Needed at 100,000 a year from tools that open along one line, this piece roofs a palm-sized quadcopter and holds its motors and camera. Taking heights from the ground and plan positions from the craft's centre, it rests on a circuit board at 13.5 mm and covers a warm 17 × 15 mm video board whose connector tops out at 17.3 and whose wire aerial curls above it to about 19.1, with a lamp 7.1 mm right of centre and 5.4 mm behind it that must show from above; four 6.0 mm motors at (±16, ±16) end at 19.0, with 3.1 mm rotor hubs above them and blades sweeping at 22.7. The camera's holder, 5.3 mm across, and barrel, 4.2 mm, reach 12.1 and 13.1 mm ahead of centre, and a flex 4.2 mm wide climbs its back; its 6 × 6 × 1.2 mm base has its back 9.4 mm ahead of centre and its axis at 13.1, where the lower shell meets this one. That shell brings latch bars 4.7 mm from each motor axis, undersides at 14.4, and 1.2 mm screws 15.8 mm out on the diagonals, tips at 16.9. A switch knob sweeps 2.8 mm on the right side, up to 14.7. A thumb may press the crown with 30 N.

The blades leave room up to 22.7 mm and the video board's aerial needs about 19.1, so the ABS dome crowns at 20.9, or 19.6 inside. Its main walls are 1.0 mm, and 1.3 mm above 15.3, where the roof bridges the vents and takes the thumb.

- **Motors:** each collar has three crush ribs on a 5.92 mm circle, 3.8 mm long, to grip the 6.0 mm can. Lift presses the can against a 1 mm lid, whose 3.9 mm hole clears the hub.
- **Camera:** the pocket is 6.2 mm wide, with ribs that crush 0.05 mm a side. Two shoulders behind the base take a knock on the lens.
- **Joint:** lugs reach 5.0 mm from each motor axis, 0.3 mm past the latch bars, with a 45° ramp below. Bosses of 2.8 mm with 0.95 mm pilots take the screws.
- **Openings:** the switch notch and both vents run down to the rim, so the injection mould needs no slides.

The model, in FreeCAD:

```python
"""Upper shell."""

import math
import FreeCAD as App
import Part
from FreeCAD import Vector

PITCH = 32                                  # between neighbouring motors
ARM = PITCH / math.sqrt(2)                  # centre to motor
BOARD_T = 0.8
SEAM = 13.1                                 # middle of the flight board, and the lens axis
UPPER_RIM = SEAM + BOARD_T / 2
WALL = 1.0                                  # of both shells
ROOF, ROOF_Z = 1.3, 15.3                    # the canopy is thicker from where it bridges the vents
DRAFT = 1
FAR = 30                                    # length of a cut that runs out of the piece
WAIST = 10.9                                # centre to the nearest point of a side
WAIST_R = 14.5
WAIST_CENTRE = WAIST + WAIST_R
POD_R = 4.55
ARM_END = 21.5                              # the arms end inside the pods
ROOM_END = 18.5
DOME = [(0, 20.9), (4, 20.6), (8, 19.8), (11.5, 19.0), (14.5, 18.4), (18, 17.9), (ARM_END, 17.7)]      # radius, height
FLANK = [(0, 17.3, 2.3, 19.7), (12.5, 17.1, 2.2, 19.5), (25, 16.6, 2.0, 19.0), (37.5, 16.0, 1.7, 18.3), (50, 15.6, 1.5, 17.8), (62.5, 15.5, 1.5, 17.7)]
FLANK_LEAN = 3
CREASE_R, BROW_R = 1.0, 0.6
GROOVE_W, GROOVE_AT = 0.25, 0.45            # a fine groove along each bevel, at this part of its height
STEP_Z, STEP_R, POD_BULGE = 17.5, 4.2, 0.1
COLLAR_Z, COLLAR_R, COLLAR_HOLE = 20.0, 3.8, 3.9
EDGE_R = 0.2
LUG_R, LUG_Z, LUG_LAND, LUG_ANGLE = 5.0, 14.2, 0.25, 35     # a barb of 0.3 on a 45 degree ramp
SWITCH_NOTCH_W, SWITCH_NOTCH_Z = 4.4, 15.1
VENT_W, VENT_Z = 11.3, 15.7                 # at the rear and on the left
VENT_TOOTH_W, VENT_TOOTH_H, VENT_TOOTH_PITCH = 1.2, 0.6, 2.9
LAMP_AT, LAMP_HOLE = (-7.1, 5.4), 1.0       # the video lamp's hole in the canopy
HULL_Z = 9.1
HULL_R = 1.8
BELLY_W = 20.2
NOSE_W, NOSE_BACK = 9.8, 9.4                # the shells meet here, in a notch of the board
PLINTH_W, PLINTH_FRONT, PLINTH_CORNER, PLINTH_EDGE = 7.8, 11.6, 0.5, 0.3
PLINTH_BACK = BELLY_W / 2                   # it starts inside the front wall
BEZEL = [(3.7, 12.1), (3.45, 12.65), (2.9, 13.0), (2.9, 13.1)]      # radius, distance ahead of the centre
CAMERA_PLAY, CAMERA_CRUSH = 0.1, 0.05       # a side: the pocket is free, its ribs and flats are tight
SHOULDER_GAP, SHOULDER_T = 4.6, 0.9         # two ribs behind the camera take a knock on its lens; the flex runs between them
SCREW_AT = 15.8
CLEAR_D = 1.4
PILOT_D = 0.95
PILOT_TOP = 17.4
BOSS_D = 2.8
MOTOR_L = 12
MOTOR_Z = 7.0
LID_Z = MOTOR_Z + MOTOR_L                   # underside of the collar's lid, against which the motor is pressed
BORE_D, BORE_END_D, LEAD_IN = 6.2, 6.06, 0.3                # at the board, and at the lid
SEAT_D, SEAT_H, RIB_R, RIB_RAMP = 5.92, 3.8, 0.5, 0.8       # three crush ribs in the collar grip the can; the lower shell holds its foot square
NOTCH_BACK = 9.0
CAMERA_W, CAMERA_BACK, CAMERA_T, HOLDER_D, HOLDER_FRONT = 6, 9.4, 1.2, 5.3, 12.1
BARREL_D = 4.2
BARREL_FRONT = 13.1
ORIGIN = Vector(0, 0, 0)
UP = Vector(0, 0, 1)


def slope(degrees):
    return math.tan(math.radians(degrees))


def corners(shape, radius=ARM):
    """The four diagonals, with x pointing outward."""
    return [shape.translated(Vector(radius, 0, 0)).rotated(ORIGIN, UP, angle) for angle in (45, 135, 225, 315)]


def rounding(before, corner, after, radius):
    """The arc that rounds the corner between two straight lines."""
    back = (before - corner).normalize()
    ahead = (after - corner).normalize()
    half = back.getAngle(ahead) / 2
    inward = (back + ahead).normalize()
    return Part.Arc(corner + back * (radius / math.tan(half)),
                    corner + inward * (radius / math.sin(half) - radius),
                    corner + ahead * (radius / math.tan(half)))


def outline(*parts):
    """A closed wire of points and curves, joined by straight lines."""
    edges = []
    for part, following in zip(parts, parts[1:] + parts[:1]):
        if isinstance(part, Vector):
            end = part
        else:
            edges.append(part.toShape())
            end = part.EndPoint
        start = following if isinstance(following, Vector) else following.StartPoint
        if (start - end).Length > 1e-6:
            edges.append(Part.LineSegment(end, start).toShape())
    return Part.Wire(edges)


def rectangle(width, depth, centre):
    x, y = width / 2, depth / 2
    return Part.makePolygon([centre + Vector(*p, 0) for p in ((-x, -y), (x, -y), (x, y), (-x, y), (-x, -y))])


def flank(inset):
    """What the front side takes off the canopy: an upright band, a crease, and a grooved bevel that arch together."""
    sections = []
    for angle, crease, depth, top in [(-a, *rest) for a, *rest in FLANK[:0:-1]] + FLANK:
        knee = Vector(WAIST_R + (crease - UPPER_RIM) * slope(FLANK_LEAN), 0, crease)
        up = Vector(slope(FLANK_LEAN), 0, 1).normalize()
        over = (Vector(WAIST_R + depth, 0, top) - knee).normalize()
        middle = (up + over).normalize()
        knee = knee + Vector(middle.z, 0, -middle.x) * (inset / middle.dot(up))
        low = knee - up * ((knee.z - HULL_Z) / up.z)
        high = knee + over * (top - crease + 2.5)
        ledge = knee + over * (GROOVE_AT * (top - crease) / over.z)
        groove = [] if inset else [ledge, ledge + Vector(GROOVE_W, 0, 0), ledge + over * (1.2 * GROOVE_W / over.x)]
        section = outline(Vector(2, 0, low.z), low, rounding(low, knee, high, CREASE_R), *groove, high, Vector(2, 0, high.z))
        sections.append(section.rotated(ORIGIN, UP, 90 - angle).translated(Vector(0, -WAIST_CENTRE, 0)))
    return Part.makeLoft(sections, True, False, False, 8)


def canopy(inset=0):
    """The X-shaped dome; with an inset, the room under it."""
    crown = Part.BSplineCurve()
    crown.interpolate(Points=[Vector(r, 0, z - inset) for r, z in DOME],
                      InitialTangent=Vector(1, 0, 0), FinalTangent=Vector(1, 0, -0.05))
    section = outline(crown, Vector(ARM_END, 0, SEAM - inset), Vector(0, 0, SEAM - inset))
    dome = Part.Face(section).revolve(ORIGIN, UP, 360)
    if inset:
        dome = dome.common(Part.makeCylinder(ROOM_END + WALL - inset, FAR))
    side = flank(inset)
    dome = dome.cut([side.rotated(ORIGIN, UP, angle) for angle in (0, 90, 180, 270)])
    if not inset:
        # both long edges of the front bevel, above its groove
        front = [face for face in dome.Faces if face.CenterOfMass.y < -WAIST / 2]
        bevel = max(front, key=lambda face: face.CenterOfMass.z)
        dome = dome.makeFillet(BROW_R, [edge for edge in bevel.Edges if edge.Length > WAIST])
    return dome


def upper_pod():
    """Barrel, step and collar over one motor, with the lug that the clip catches."""
    rim = Vector(POD_R, 0, UPPER_RIM)
    bulge = Vector((POD_R + STEP_R) / 2 + POD_BULGE, 0, (UPPER_RIM + STEP_Z) / 2)
    barrel = Part.Circle(rim, bulge, Vector(STEP_R, 0, STEP_Z))

    # the step's edge is rounded between the bulging barrel and the level step
    z = STEP_Z - EDGE_R
    x = barrel.Center.x + math.sqrt((barrel.Radius - EDGE_R) ** 2 - (z - barrel.Center.z) ** 2)
    middle = Vector(x, 0, z)
    out = (middle - barrel.Center).normalize()
    touch = middle + out * EDGE_R
    step_edge = Part.Arc(touch, middle + (out + UP).normalize() * EDGE_R, middle + UP * EDGE_R)

    foot = Vector(COLLAR_R + (COLLAR_Z - STEP_Z) * slope(DRAFT), 0, STEP_Z)
    top = Vector(0, 0, COLLAR_Z)
    section = outline(Part.Arc(rim, bulge, touch), step_edge, foot,
                      rounding(foot, Vector(COLLAR_R, 0, COLLAR_Z), top, EDGE_R), top, Vector(0, 0, UPPER_RIM))
    pod = Part.Face(section).revolve(ORIGIN, UP, 360)

    lug = outline(*[Vector(r, 0, h) for r, h in (
        (STEP_R, UPPER_RIM), (POD_R, UPPER_RIM), (LUG_R, LUG_Z - LUG_LAND), (LUG_R, LUG_Z), (STEP_R, LUG_Z))])
    lug = Part.Face(lug).revolve(ORIGIN, UP, LUG_ANGLE).rotated(ORIGIN, UP, -LUG_ANGLE / 2)
    return pod.fuse(lug)


def camera_surround():
    """Square plinth and round bezel, whole; each shell takes its half."""
    (outer, shoulder), knee, (inner, step), (_, front) = BEZEL
    plinth = Part.makeBox(PLINTH_W, PLINTH_FRONT - PLINTH_BACK, PLINTH_W,
                          Vector(-PLINTH_W / 2, -PLINTH_FRONT, SEAM - PLINTH_W / 2))
    plinth = plinth.makeFillet(PLINTH_CORNER, [e for e in plinth.Edges if e.BoundBox.YLength > 1])
    plinth = plinth.makeFillet(PLINTH_EDGE, [e for e in plinth.Edges if e.CenterOfMass.y < 0.01 - PLINTH_FRONT])
    bezel = outline(
        Part.Arc(Vector(outer, -shoulder, SEAM), Vector(knee[0], -knee[1], SEAM), Vector(inner, -step, SEAM)),
        Vector(inner, -front, SEAM), Vector(0, -front, SEAM), Vector(0, -WAIST, SEAM), Vector(outer, -WAIST, SEAM))
    return plinth.fuse(Part.Face(bezel).revolve(Vector(0, 0, SEAM), Vector(0, 1, 0), 360))


def camera_pocket():
    """The room for the camera. In each shell two ribs crush on its base and two flats on its holder; the mouth at the seam flares."""
    half, front = CAMERA_W / 2 + CAMERA_PLAY, CAMERA_BACK + CAMERA_T
    pocket = Part.makeBox(2 * half, front - NOTCH_BACK, 2 * half, Vector(-half, -front, SEAM - half))
    rib_x = CAMERA_W / 2 + RIB_R - CAMERA_CRUSH
    pocket = pocket.cut([Part.makeCylinder(RIB_R, 2 * half, Vector(x, CAMERA_T / 2 - front, SEAM - half)) for x in (-rib_x, rib_x)])

    width, depth = 2 * (half + LEAD_IN), front - NOTCH_BACK + 2 * LEAD_IN
    height = 3 * LEAD_IN
    narrow = 2 * height * slope(30)
    centre = Vector(0, -(NOTCH_BACK + front) / 2, SEAM)
    mouth = Part.makeLoft([rectangle(width - narrow, depth - narrow, centre - UP * height),
                           rectangle(width, depth, centre),
                           rectangle(width - narrow, depth - narrow, centre + UP * height)], True, True)

    back, forward = Vector(0, -CAMERA_BACK, SEAM), Vector(0, -1, 0)
    length = HOLDER_FRONT + CAMERA_PLAY - CAMERA_BACK
    flats = HOLDER_D - 2 * CAMERA_CRUSH
    square = Part.makeBox(flats, length, flats, Vector(-flats / 2, -CAMERA_BACK - length, SEAM - flats / 2))
    holder = Part.makeCylinder(HOLDER_D / 2 + CAMERA_PLAY, length, back, forward)
    holder = holder.common(square.rotated(Vector(0, 0, SEAM), Vector(0, 1, 0), 45))
    barrel = Part.makeCylinder(BARREL_D / 2 + CAMERA_PLAY, BARREL_FRONT + 1 - CAMERA_BACK, back, forward)
    return pocket.fuse([mouth, holder, barrel])


def camera_shoulders():
    """They hang from the canopy, and press the camera's base against the front of its pocket."""
    face, back = -CAMERA_BACK - CAMERA_CRUSH, SHOULDER_T - CAMERA_BACK
    ribs = []
    for x in (SHOULDER_GAP / 2, -PLINTH_W / 2):
        section = outline(*[Vector(x, y, z) for y, z in (
            (face + LEAD_IN, UPPER_RIM), (back, UPPER_RIM), (back + (COLLAR_Z - UPPER_RIM) * slope(DRAFT), COLLAR_Z),
            (face, COLLAR_Z), (face, UPPER_RIM + 2 * LEAD_IN))])
        ribs.append(Part.Face(section).extrude(Vector((PLINTH_W - SHOULDER_GAP) / 2, 0, 0)))
    return ribs[0].fuse(ribs[1]).common(canopy(WALL))


def side_notch(width, root, end, angle):
    """A notch from the level root to the level end through the side that faces angle, narrowing for draft."""
    narrow = width / 2 - abs(end - root) * slope(3)
    x = WAIST - 2 * WALL
    a, b = Vector(x, -width / 2, root), Vector(x, width / 2, root)
    c, d = Vector(x, narrow, end), Vector(x, -narrow, end)
    section = outline(a, b, rounding(b, c, d, EDGE_R), rounding(c, d, a, EDGE_R))
    return Part.Face(section).extrude(Vector(4 * WALL, 0, 0)).rotated(ORIGIN, UP, angle)


def upper_notches():
    """The switch's notch on the right, and the divided vent slots at the rear and on the left."""
    notches = [side_notch(SWITCH_NOTCH_W, SEAM, SWITCH_NOTCH_Z, 180)]
    teeth = [Part.makeBox(FAR, VENT_TOOTH_W, 2 * VENT_TOOTH_H, Vector(0, y - VENT_TOOTH_W / 2, VENT_Z - VENT_TOOTH_H))
             for y in (-VENT_TOOTH_PITCH, 0, VENT_TOOTH_PITCH)]
    for angle in (0, 90):
        notches.append(side_notch(VENT_W, SEAM, VENT_Z, angle).cut([tooth.rotated(ORIGIN, UP, angle) for tooth in teeth]))
    return notches


def collar_bore():
    """A motor's seat, and the hub's hole."""
    section = outline(*[Vector(r, 0, z) for r, z in (
        (0, UPPER_RIM), (BORE_D / 2 + LEAD_IN, UPPER_RIM), (BORE_D / 2, UPPER_RIM + LEAD_IN), (BORE_END_D / 2, LID_Z),
        (COLLAR_HOLE / 2, LID_Z), (COLLAR_HOLE / 2, COLLAR_Z), (0, COLLAR_Z))])
    bore = Part.Face(section).revolve(ORIGIN, UP, 360)
    foot = Vector(SEAT_D / 2 + RIB_R, 0, LID_Z - SEAT_H)
    rib = Part.makeCylinder(RIB_R, SEAT_H, foot)
    ramp = Part.makeCone(RIB_R / 2, RIB_R, RIB_RAMP, foot - UP * RIB_RAMP)
    return bore.cut([part.rotated(ORIGIN, UP, angle) for angle in (0, 120, 240) for part in (rib, ramp)])


def make_upper_shell():
    below_roof = Part.makeBox(2 * FAR, 2 * FAR, ROOF_Z, Vector(-FAR, -FAR, 0))
    room = canopy(WALL).common(below_roof).fuse(canopy(ROOF))
    height = DOME[0][1] - SEAM
    # cheeks beside the camera
    centre = Vector(0, -NOSE_BACK - HULL_R, SEAM - WALL)
    grow = 2 * height * slope(DRAFT / 2)
    cheeks = Part.makeLoft([rectangle(PLINTH_W, 2 * HULL_R, centre),
                            rectangle(PLINTH_W + grow, 2 * HULL_R + grow, centre + UP * height)], True, True)
    # screw bosses
    boss = Part.makeCone(BOSS_D / 2, BOSS_D / 2 + height * slope(DRAFT), height, Vector(0, 0, SEAM - WALL))
    room = room.cut([cheeks] + corners(boss, SCREW_AT))

    # the board's place; only the nose reaches the seam
    board = Part.makeCylinder(FAR, BOARD_T, Vector(0, 0, UPPER_RIM - BOARD_T))
    board = board.cut(Part.makeBox(NOSE_W, WAIST, BOARD_T, Vector(-NOSE_W / 2, -NOSE_BACK - WAIST, UPPER_RIM - BOARD_T)))
    shell = canopy().cut(board)
    above_seam = Part.makeBox(2 * FAR, 2 * FAR, FAR, Vector(-FAR, -FAR, SEAM))
    shell = shell.fuse([camera_surround().common(above_seam)] + corners(upper_pod()))
    shell = shell.cut(room)
    shell = shell.cut(corners(collar_bore()))
    shell = shell.cut(camera_pocket())
    shell = shell.fuse(camera_shoulders())
    shell = shell.cut(upper_notches())
    lamp = Part.makeCylinder(LAMP_HOLE / 2, FAR, Vector(*LAMP_AT, STEP_Z))
    rim = Vector(0, 0, UPPER_RIM)
    pilot = Part.makeCylinder(PILOT_D / 2, PILOT_TOP - UPPER_RIM, rim)
    pilot = pilot.fuse(Part.makeCone(CLEAR_D / 2, PILOT_D / 2, LEAD_IN, rim))
    shell = shell.cut([lamp] + corners(pilot, SCREW_AT))
    return shell.removeSplitter()


result = make_upper_shell()
Part.show(result)
```
